- Coloured facing for the right side of a kiosk door, beside a tall window that shows the cup stock.
- Datum: x from the door's centre line, z from the floor.
- The door's rim surrounds it: inner faces at x = 538, z = 102 and z = 1948, with inner corners of R128. The black door skin lies 2 mm behind the rim's front edge, and the facing must end flush with that edge.
- The other facing ends at x = 328. A black strip 34 mm wide stays open between them over the full height.
- The skin's window opening runs from x = 318 to 448 and z = 512 to 1498. Keep the view free to x = 438 from z = 1000 upwards.
- Structural bonding tape alone holds it to the coated skin.
- Customers touch it, and it is wiped daily. It carries no load.
- 300 kiosks a year, one in each.

With no load to carry, the facing can be light: it is 1.5 mm aluminium sheet. On tape 0.4 mm thick, with about 0.1 mm of coats, it fills the 2 mm between skin and rim edge and ends flush. Sheet of 2 mm fills that depth alone, and on its tape stands some 0.5 mm proud of the rim. The facing is laser-cut flat, its front edges are broken where hands pass, and it is powder coated.

A gap of 0.5 mm to the rim all round leaves room for coating and placing, so the outer corners are R127.5. The left edge stands at x = 362 and keeps the black strip 34 mm wide.

For the window, the edge steps back to x = 438 up to z = 1690. Lower down it returns in a sweep of R330 that begins at about z = 960, so the full view is free from there up. Below the sweep the sheet covers the right part of the window opening. The two left corners, at top and bottom, are rounded to R45.

The part in CadQuery (millimetres):

```python
"""Side fascia."""

import cadquery as cq

THIN, SHEET = 1.5, 2  # the facing, which leaves 0.5 behind it for tape and coats, and the door's rim
HALF, BELLY, TOP, CORNER = 540, 100, 1950, 130
STRIP_R = 362
NOTCH_X, NOTCH_TOP, NOTCH_KNEE, NOTCH_END = 438, 1690, 960, 748

gap = SHEET + 0.5
right, low, high = HALF - gap, BELLY + gap, TOP - gap

# (x, z, corner radius)
corners = [
    (STRIP_R, low, 45),
    (right, low, CORNER - gap),
    (right, high, CORNER - gap),
    (STRIP_R, high, 45),
    (STRIP_R, NOTCH_TOP, 4),
    (NOTCH_X, NOTCH_TOP, 62),
    (NOTCH_X, (NOTCH_KNEE + NOTCH_END) / 2 - 6, 330),
    (STRIP_R, NOTCH_END, 4),
]

fascia = cq.Workplane("XZ").polyline([(x, z) for x, z, _ in corners]).close().extrude(-THIN)
for x, z, radius in corners:
    fascia = fascia.edges(cq.selectors.NearestToPointSelector((x, THIN / 2, z))).fillet(radius)

result = fascia
```
